Two shafts in a motorised valve may stand up to 0.5 mm out of line. This is the floating middle piece that carries the turning from one to the other.
- Hubs: 14 mm across, one on each shaft, with their faces 10.5 mm apart.
- From each hub face a straight tongue stands out 3.5 mm. It is 7.95 wide and crosses the whole hub. The two tongues are at right angles.
- Shafts: 6 mm, ending 0.2 mm short of the tongues' ends. Their lengths vary, and a long one must not push on this piece.
- Torque up to 0.8 N·m, 10 rpm, always the same way.
- It must slide dry on anodised aluminium and pass no thrust.
- Room: 18 mm radius round the axis.
- 600 a year.

Dry sliding on anodised aluminium calls for acetal. At this volume it is turned from rod, with a slot milled in each end.

The piece is 14 mm across to match the hubs and 10 long, so 0.25 mm of air remains at each hub face. Each slot is 8 wide and 3.5 deep: 0.05 of play on the tongue, and again 0.25 at its tip. The slots cross at right angles, so sliding in both together takes up offset in any direction. A web 3 mm thick remains between them.

A 7 mm hole goes right through. A shaft that is too long enters it instead of clamping the piece, and 0.5 mm of radial room matches the permitted offset. The hole is narrower than the slots, so their driving walls stay whole.

At 0.8 N·m the pressure peaks at about 14 MPa near the tongues' ends, well below acetal's yield. The slots' mouths have 0.3 lead-ins for blind assembly.

CAD program (CadQuery, mm):

```python
"""Coupling disc."""

import cadquery as cq

LEAD_IN = 0.3
COUPLING_D = 14
COUPLING_L = 17.5
HUB_L, TONGUE_L, TONGUE_W, COUPLING_GAP = 3.5, 3.5, 8, 0.25
SLIDER_BORE = 7
SLIDER_L = COUPLING_L - 2 * (HUB_L + COUPLING_GAP)

slider = (
    cq.Workplane("XY")
    .circle(COUPLING_D / 2)
    .circle(SLIDER_BORE / 2)
    .extrude(SLIDER_L)
    .cut(cq.Workplane("XY").rect(TONGUE_W, 2 * COUPLING_D).extrude(TONGUE_L))
    .cut(cq.Workplane("XY", origin=(0, 0, SLIDER_L)).rect(2 * COUPLING_D, TONGUE_W).extrude(-TONGUE_L))
    .edges("(|Y and <Z) or (|X and >Z)")
    .chamfer(LEAD_IN)
)

result = slider
```
